- Keeps the corner between a step ladder's rear leg and its lower crossbar square when the climber sways sideways.
- Datum: the corner where the leg's inner side meets the crossbar's underside, at 90°.
- Leg: flat aluminium tube, 20 mm deep, with 4.1 mm holes 125 and 144 mm below the corner. A rubber foot starts 183 mm below it.
- Crossbar: 10 mm deep, with 4.1 mm holes 77 and 97 mm from the corner.
- Load: 320 N along the diagonal, pushing or pulling by turns.
- The leg is closed to tools from behind, and the crossbar has only a narrow channel behind its holes.
- Indoor floors, at times wet.
- Two per ladder, 120,000 a year.

A bent strip does this in one piece: a diagonal with a flat tab at each end. The diagonal leaves the leg 115 mm below the corner and meets the crossbar 67 mm along it, so it is about 132 mm long. In S355 steel, 12 x 2 mm, it buckles at π² × 210,000 × 8 / 132² = about 950 N, even if its ends are taken as hinged. That is about three times the load.

Pulling is worse, and it decides where the bends lie: 10 mm from their first holes. With bends at 96 and 63 mm the diagonal would be only 113 mm long and buckle later, but the pull would lift the leg tab at its bend with 320 × 62 / 113 = about 175 N, 25 mm from the rim of the first rivet's head. The strip's section modulus is 12 × 2² / 6 = 8 mm³, so the tab would see 175 × 25 / 8 = about 550 MPa, and S355 yields at 355. The diagonal's stiffness would take off about a quarter, which is not enough. The crossbar tab, with 268 N at 10 mm, would come to 335 MPa, barely under yield. With the bends at 115 and 67 mm, the pull lifts the crossbar tab hardest, with 320 × 114 / 132 = about 276 N, but only 6 mm from the rim. The tabs then see at most 276 × 6 / 8 = about 210 MPa.

Each tab has two 4.3 mm holes for 4 mm blind rivets, with room for the powder coat. Two rivets keep a tab from turning. All four holes are at least 5 mm clear of the bends, whose inner radius is 3 mm, and the leg tab ends 29 mm above the foot. The tabs' corners are rounded to 3 mm. A progressive die punches the strip and folds both tabs; then it is tumbled and powder coated.

The part in FreeCAD (millimetres):

```python
"""Knee brace. The origin is the corner between leg and crossbar; the crossbar runs along +y."""

import math

import FreeCAD as App
import Part
from FreeCAD import Vector

BRACE_W, BRACE_T, BRACE_BEND, BRACE_END_R = 12, 2, 3, 3
BRACE_RISE, BRACE_REACH, BRACE_LEG_TAB, BRACE_BAR_TAB = 115, 67, 39, 42
BRACE_LEG_RIVETS = (10, 29)  # from the bend; the first is close to it, so that a pull doesn't bend the tab
BRACE_BAR_RIVETS = (10, 30)
RIVET_HOLE = 4.1
COAT_ROOM = 0.2  # punched holes are larger, for the powder coat

mid = BRACE_T / 2
leg_bend = math.atan2(BRACE_REACH - mid, BRACE_RISE - mid)
bar_bend = math.pi / 2 - leg_bend
leg_miter = mid * math.tan(leg_bend / 2)
bar_miter = mid * math.tan(bar_bend / 2)

# sharp corners of the bent strip, as (y, z)
outer = [(0, -BRACE_RISE + leg_miter), (BRACE_REACH - bar_miter, 0)]
inner = [(BRACE_T, -BRACE_RISE - leg_miter), (BRACE_REACH + bar_miter, -BRACE_T)]
leg_end = -BRACE_RISE - BRACE_LEG_TAB
bar_end = BRACE_REACH + BRACE_BAR_TAB


def fillet_at(shape, radius, points):
    """Fillet the edges whose midpoints are nearest to the points."""
    edges = [min(shape.Edges, key=lambda e: e.CenterOfMass.distanceToPoint(p)) for p in points]
    return shape.makeFillet(radius, edges)


profile = [(0, leg_end), *outer, (bar_end, 0), (bar_end, -BRACE_T), *reversed(inner), (BRACE_T, leg_end)]
points = [Vector(-BRACE_W / 2, y, z) for y, z in profile]
brace = Part.Face(Part.makePolygon(points + points[:1])).extrude(Vector(BRACE_W, 0, 0))

for corners, radius in ((outer, BRACE_BEND + BRACE_T), (inner, BRACE_BEND)):
    brace = fillet_at(brace, radius, [Vector(0, y, z) for y, z in corners])

end_corners = []
for x in (-BRACE_W / 2, BRACE_W / 2):
    end_corners += [Vector(x, mid, leg_end), Vector(x, bar_end, -mid)]
brace = fillet_at(brace, BRACE_END_R, end_corners)

hole_r = (RIVET_HOLE + COAT_ROOM) / 2
leg_holes = [
    Part.makeCylinder(hole_r, 4 * BRACE_T, Vector(0, -2 * BRACE_T, -BRACE_RISE - at), Vector(0, 1, 0))
    for at in BRACE_LEG_RIVETS
]
bar_holes = [
    Part.makeCylinder(hole_r, 4 * BRACE_T, Vector(0, BRACE_REACH + at, -2 * BRACE_T))
    for at in BRACE_BAR_RIVETS
]

result = brace.cut(leg_holes + bar_holes)
Part.show(result)
```
